In a robot vacuum cleaner, dirty air crosses from a floating brush head into a removable bin, and that gap needs a seal. With the floor under the centre as datum and the rear as +y, the head's nozzle ends flat at y 82 with a bore 110 wide from z 32.5 to 43.5 and 2.5 mm walls; the bin's face stands at y 85, with an inlet 111 wide from z 32 to 44 in a smooth land 135 wide, flat up to z 53 and sloping toward the head above that. The head swings up 4° about a pivot at y -23, z 38, thousands of times in dusty air, and the bin slides in and out along y by hand. One per robot makes 50,000 a year.

At the bin's face the head rises (85 + 23) × sin 4° = 7.5 mm, so a seal that only matched the bore would uncover the inlet. I use a wide, soft lip that slides on the land.

The lip flares 9.5 mm beyond the bore on every side. With the head fully up, its lower edge is at about z 30.7, still 1.3 mm below the inlet. The land's slope follows the upper edge as it tips.

It is pressed in soft EPDM, 40 Shore A, which stays flexible and stands wear and dust. The lip is 1.0 to 1.3 mm thick along y, so it bends easily. Free, it reaches y 86.6. A reach of y 85.4 would do while the head is down, but not with the head fully up: the tipped lip bridges the bend in the land, and on both sides its edge would be at y 84.6 where it passes z 53, 0.4 mm clear of the land. The further 1.2 mm gives 0.8 mm of press at that bend, of which 0.4 mm is left once the push has taken up the play: 0.3 mm in the bin's latch and about 0.15 mm in the head's pivot. At rest the lip is then pressed back about 1.2 mm, a push of just under 1 N, which the latch holds.

With the head fully up the push is about 1 N, and rubber may drag on the land as hard as it is pushed. I estimate the head at 0.29 kg, or 2.8 N, with its centre 53 mm behind the pivot. At the lip, 108 mm behind the pivot, that is 2.8 × 53 / 108 = 1.4 N, so the head still sinks back by its own weight.

A flat foot the size of the nozzle's end, 115 by 16 mm, takes the adhesive.

The model, in FreeCAD:

```python
"""Duct seal. A wide, soft lip on the nozzle's end. It slides on the bin's front and stays round the inlet as the head rises"""

import math
import FreeCAD as App
import Part
from FreeCAD import Vector

STOUT = 2.5
GLUE = 0.05
HEAD_REAR = 82
DUCT_X = 55
DUCT_ZS = (32.5, 43.5)
SEAL_FLARE = 9.5
SEAL_T = 0.9
SEAL_PRESS = 1.6  # the free lip's reach past the bin's front; half of it is left at the land's bend with the head fully up
BIN_FRONT = 85


def rect(x0, x1, z0, z1, r, y):
    """A rectangle with rounded corners, upright at depth y."""
    corners = [(x1 - r, z1 - r, 0), (x0 + r, z1 - r, 90), (x0 + r, z0 + r, 180), (x1 - r, z0 + r, 270)]
    arcs = []
    for x, z, start in corners:
        angles = [math.radians(start + a) for a in (0, 45, 90)]
        arcs.append([Vector(x + r * math.cos(a), y, z + r * math.sin(a)) for a in angles])
    edges = []
    for i, arc in enumerate(arcs):
        edges.append(Part.Arc(*arc).toShape())
        edges.append(Part.LineSegment(arc[2], arcs[(i + 1) % 4][0]).toShape())
    return Part.Wire(edges)


def duct(grow, y):
    """The nozzle's bore, seen from behind."""
    return rect(-DUCT_X - grow, DUCT_X + grow, DUCT_ZS[0] - grow, DUCT_ZS[1] + grow, 1 + grow, y)


def straight(grow, y0, y1):
    return Part.Face(duct(grow, y0)).extrude(Vector(0, y1 - y0, 0))


def loft(grow0, y0, grow1, y1):
    return Part.makeLoft([duct(grow0, y0), duct(grow1, y1)], True, True)


foot, root, reach, rim = HEAD_REAR + GLUE, HEAD_REAR + 0.6, BIN_FRONT + SEAL_PRESS, SEAL_FLARE + 0.3
seal = straight(STOUT, foot, root)
seal = seal.fuse(loft(STOUT, root, rim, reach - SEAL_T))
seal = seal.fuse(straight(rim, reach - SEAL_T, reach)).removeSplitter()
seal = seal.cut(loft(0.4, foot + 1, SEAL_FLARE, reach))
seal = seal.cut(straight(0, foot, foot + 1)).removeSplitter()

result = seal
Part.show(result)
```
